- What it does: surrounds a drive wheel under a delivery robot's chassis and holds the two cheeks of the wheel's rocker pivot. It comes out downward with the wheel.
- Datum: floor under the axle, x rearward, y outward from the robot's centreline, mm.
- Wheel: 170 × 45, centred at y = 160, z = 85. It swings 5 degrees each way about a pivot at x = -95, z = 170.
- Cheeks: 4.76 thick, centred at y = 100.5 and 129.5, each with a lug 12 wide at x = -80. They are welded in.
- Chassis: underside at z = 115; M6 nuts at x = ±114, y = 84 and 160; slots of 12.5 × 2.4 at x = ±70, y = 91, for alignment.
- A rubber buffer on the rocker lands on the floor of the box at 5 degrees, centred on x = 50, y = 115. It gives up to 3, which lets the wheel drop 1.2 degrees further.
- Room: y below 200; at least 35 above the ground.
- Load: 300 N at the pivot, 1 kN in a shock.
- Wet floors. 600 a year, half for each side.

Pivot loads enter through the cheeks and leave through four screws, so the box must be stiff in its corners. I fold a tray from 1.9 steel: floor, two end walls with flanges for the screws, and two sides that lap the ends and are welded.

- The floor's underside is 44 above the ground. Its opening is 182 × 50, which leaves 2.5 beside the tyre. At 5 degrees down, the wheel also moves forward by 8, and about 4 remains ahead of it. With the buffer pressed by its full 3, 1.4 remains. An opening 180 long would leave only 0.4 there, and a tyre 1 over size in diameter would rub.
- Two lugs on the inner side enter the chassis slots and set the wheel's toe. With 0.25 of play at each end over a 140 spacing, the error stays near 0.2 degrees.
- The inner screws sit outside the box's side, at y = 84, so the flanges grow ears there.
- Cheek slots are cut at both x = -80 and x = 80. One part then serves either side, turned round, and the spare pair drains it.
- Screw holes of 7.5 allow for folding and welding error.

The part in CadQuery (millimetres):

```python
"""Wheel box. Here z = 0 is the underside of its floor, 44.1 above the ground."""

import cadquery as cq

T_BOX = 1.9
T_PLATE = 3.04
T_CHEEK = 4.76
WIDE = {3: 3.8, 4: 5.2, 5: 6.3, 6: 7.5}  # across bends and welds
LUG, LUG_PLAY = 12, 0.25  # lugs in laser-cut slots set pieces to each other for welding
SILL_Z = 118
WHEEL_Y = 160
CASTOR_Y = 160
CHASSIS_Z = SILL_Z - T_PLATE
BOX_HALF, BOX_Y, BOX_FLOOR_Z = 100, (90, 196), 46
BOX_SCREW_X, BOX_SCREW_Y, BOX_FLANGE_X, BOX_EAR = 114, (84, CASTOR_Y), 127, (103, 73)
BOX_LUG_X = 70
BOX_OPENING = (182, 50)  # the wheel moves forward as it drops, and further as the buffer gives
HUB_FACE_Y = 126
ROCKER_T = 22
ROCKER_Y = HUB_FACE_Y - ROCKER_T / 2
CHEEK_LUG_X = -80
BUSH_FLANGE = (20, 1)
PIVOT_SLEEVE = (8.1, 11.97, ROCKER_T + 2 * BUSH_FLANGE[1] + 0.3)
CHEEK_OFFSET = (PIVOT_SLEEVE[2] + T_CHEEK) / 2


def grid(pitch, at=(0, 0)):
    return [(at[0] + i * pitch[0] / 2, at[1] + j * pitch[1] / 2) for i in (-1, 1) for j in (-1, 1)]


def block(x, y, z):
    """A box from and to on each axis."""
    centre = tuple(sum(span) / 2 for span in (x, y, z))
    return cq.Workplane("XY", origin=centre).box(*(abs(b - a) for a, b in (x, y, z)))


BOX_SCREWS = [(s * BOX_SCREW_X, y) for y in BOX_SCREW_Y for s in (-1, 1)]

high, (y0, y1), edge = CHASSIS_Z - BOX_FLOOR_Z + T_BOX, BOX_Y, 2 * T_BOX + 0.5
r_in, r_out = T_BOX, 2 * T_BOX  # of the bends

# floor, ends and flanges
box = (
    cq.Workplane("XZ", origin=(0, y1 - T_BOX - 0.5, 0))
    .moveTo(0, 0)
    .hLineTo(BOX_HALF - r_out)
    .tangentArcPoint((r_out, r_out))
    .vLineTo(high - T_BOX - r_in)
    .tangentArcPoint((r_in, r_in))
    .hLineTo(BOX_FLANGE_X)
    .vLineTo(high)
    .hLineTo(BOX_HALF - T_BOX + r_out)
    .tangentArcPoint((-r_out, -r_out))
    .vLineTo(T_BOX + r_in)
    .tangentArcPoint((-r_in, -r_in))
    .hLineTo(0)
    .close()
    .extrude(y1 - y0 - 2 * T_BOX - 1)
    .mirror("YZ", union=True)
)

for y, inward in ((y0, T_BOX), (y1, -T_BOX)):  # the sides lap the ends above the corner reliefs
    box = box.cut(block((-BOX_HALF, BOX_HALF), (y - edge, y + edge), (0, edge)))
    box = box.union(block((-BOX_HALF, BOX_HALF), (y, y + inward), (edge, high - 0.4)))

# bends between the floor and the sides
sides = (
    cq.Workplane("YZ")
    .moveTo(y0, high / 2)
    .vLineTo(r_out)
    .tangentArcPoint((r_out, -r_out))
    .hLineTo(y1 - r_out)
    .tangentArcPoint((r_out, r_out))
    .vLineTo(high / 2)
    .hLineTo(y1 - T_BOX)
    .vLineTo(T_BOX + r_in)
    .tangentArcPoint((-r_in, -r_in))
    .hLineTo(y0 + T_BOX + r_in)
    .tangentArcPoint((-r_in, r_in))
    .vLineTo(high / 2)
    .close()
    .extrude(BOX_HALF - edge, both=True)
)
box = box.union(sides)

# ears for the inner screws, and lugs that enter the chassis
ear = (
    block((BOX_EAR[0], BOX_FLANGE_X), (BOX_EAR[1], y0 + edge), (high - T_BOX, high))
    .edges("|Z and <Y")
    .fillet(4)
)
lug = (
    block((BOX_LUG_X - LUG / 2, BOX_LUG_X + LUG / 2), (y0, y0 + T_BOX), (edge, high + T_PLATE + 1))
    .faces(">Z")
    .edges("|Y")
    .chamfer(1.5)
)
for piece in (ear, lug):
    box = box.union(piece).union(piece.mirror("YZ"))

opening = (
    cq.Workplane("XY")
    .center(0, WHEEL_Y)
    .rect(*BOX_OPENING)
    .extrude(T_BOX)
    .edges("|Z")
    .fillet(6)
)
slots = (  # for the cheeks of either hand; the spare pair drains the box
    cq.Workplane("XY")
    .pushPoints(grid((2 * CHEEK_LUG_X, 2 * CHEEK_OFFSET), (0, ROCKER_Y)))
    .rect(LUG + LUG_PLAY, T_CHEEK + LUG_PLAY)
    .extrude(T_BOX)
)
screws = (
    cq.Workplane("XY", origin=(0, 0, high))
    .pushPoints(BOX_SCREWS)
    .circle(WIDE[6] / 2)
    .extrude(4, both=True)
)

result = box.cut(opening).cut(slots).cut(screws)
```
